An air gripper's piston is split so that it can be clamped onto a plain rod. This piece closes it and carries the magnet that works the position switches. Distances are from its outer face, which strikes a bumper ring of 15 mm outside and 11 mm inside diameter.

- Mating half: a neck with an M13 x 0.5 external thread from 3 to 6.5 mm, and a shoulder at 8 mm.
- Magnet: 19 x 15 x 4 mm, brittle, resting on that shoulder. It must not carry the clamping force.
- Rod: 9.99 mm, with two 0.8 mm wire clips in grooves, centred 1.3 and 3.1 mm from the datum. This piece bears on the first, the mating half on the second. Clamping must act on the clips alone.
- Cylinder: 20 mm.
- Tightening torque 1 N m; thrust 141 N in both directions.
- 10,000 a year.

The clamping force must reach the wire clips and nothing else, and that sets the lengths. The holder is 7.7 mm long, so its end stops 0.3 mm short of the mating shoulder. Its flange leaves 4.2 mm for the 4 mm magnet, which is trapped but not squeezed.

A 14.8 mm spigot centres the magnet. With the M13 x 0.5 thread inside, its wall is 0.9 mm. The flange is 19 mm across, like the magnet, and stays 0.5 mm clear of the cylinder.

The end wall is 1.4 mm thick and has a round seat of 0.5 mm radius for the clip. At 1 N m the thread gives about 385 N, so 141 N of thrust does not open the joint.

Brass C360 suits the fine thread and is non-magnetic, so it does not short the magnet's field. The piece is turned from bar, and the boss then gets two flats, 15 mm across, for the tightening spanner.

The model, in CadQuery:

```python
"""Magnet holder."""

from math import cos, radians
import cadquery as cq

EDGE = 0.3
MOULDED_PLAY = 0.2
STROKE = 20  # each finger
BODY_L = 71
RING_LAND = 1.5
BORE_RING_T = 1
PLATE_T = 1
COVER_L = 11.5
BUMPER_T = 3
BUMPER_SEAT = 1.5
COVER_DEPTH = RING_LAND + BORE_RING_T + PLATE_T
STOP_X = BODY_L / 2 - COVER_DEPTH - COVER_L + BUMPER_SEAT - BUMPER_T
PISTON_L = 2 * STOP_X - STROKE  # over both pieces
PISTON_BORE = 10.05
LAND_AT = 5
LAND_L = 5
BOSS_D, BOSS_AF, BOSS_FLATS_L = 17, 15, 2.5  # for a 15 mm spanner
NECK_D, NECK_PITCH = 13, 0.5  # tightened to 1 N m, for about 400 N on the clips
HOLDER_RUN_OUT = 1
MAGNET_D, MAGNET_HOLE, MAGNET_T = 19, 15, 4
FLANGE_T, DRAW_GAP = 1, 0.3  # the gap keeps the two pieces apart, so that they bear on the clips alone
CLIP_WIRE, CLIP_GROOVE_D, CLIP_GROOVE_R = 0.8, 9.2, 0.5  # DIN 7993 A 10; its seats have the groove's radius
CLIP_WALL = 1.4
CLIP_CONTACT = 60  # degrees that a clamped wire rides up its groove and its seat
CLIP_SLACK = CLIP_GROOVE_R - CLIP_WIRE / 2
CLIP_R = CLIP_GROOVE_D / 2 + CLIP_GROOVE_R - CLIP_SLACK * cos(radians(CLIP_CONTACT))
CLIP_SEAT_R = CLIP_R - CLIP_SLACK * cos(radians(CLIP_CONTACT))
NECK_AT = LAND_AT + LAND_L
HOLDER_L = PISTON_L - NECK_AT - DRAW_GAP
SPIGOT_D, SPIGOT_AT = MAGNET_HOLE - MOULDED_PLAY, PISTON_L - NECK_AT - MAGNET_T - MOULDED_PLAY


def flats(across, z0, z1):
    """What is milled away to leave two flats that face along Y, between two heights."""
    return (
        cq.Workplane("XY", origin=(0, 0, z0))
        .pushPoints([(0, -across), (0, across)])
        .rect(2 * across, across)
        .extrude(z1 - z0)
    )


def piston_end():
    """Corners (radius, z) that piston and magnet holder share: the face that meets the bumper, from bore to boss."""
    return [(PISTON_BORE / 2, EDGE), (PISTON_BORE / 2 + EDGE, 0), (BOSS_D / 2 - EDGE, 0), (BOSS_D / 2, EDGE)]


spigot, neck, core = SPIGOT_D / 2, NECK_D / 2, (NECK_D - NECK_PITCH) / 2
flange, thread_end, spanner_flats = SPIGOT_AT - FLANGE_T, CLIP_WALL + HOLDER_RUN_OUT, flats(BOSS_AF, 0, BOSS_FLATS_L)
clip_seat = (
    cq.Workplane("XZ")
    .moveTo(CLIP_SEAT_R, CLIP_WALL)
    .circle(CLIP_GROOVE_R)
    .revolve(360, (0, 0), (0, 1))
)
holder = (
    cq.Workplane("XZ")
    .polyline([
        *piston_end(), (BOSS_D / 2, flange), (MAGNET_D / 2, flange), (MAGNET_D / 2, SPIGOT_AT), (spigot, SPIGOT_AT),
        (spigot, HOLDER_L - EDGE), (spigot - EDGE, HOLDER_L), (neck + EDGE, HOLDER_L), (neck, HOLDER_L - EDGE),
        (neck, thread_end), (core, thread_end), (core, CLIP_WALL), (PISTON_BORE / 2, CLIP_WALL),
    ])
    .close()
    .revolve(360, (0, 0), (0, 1))
    .cut(clip_seat)
    .cut(spanner_flats)
)

result = holder
```
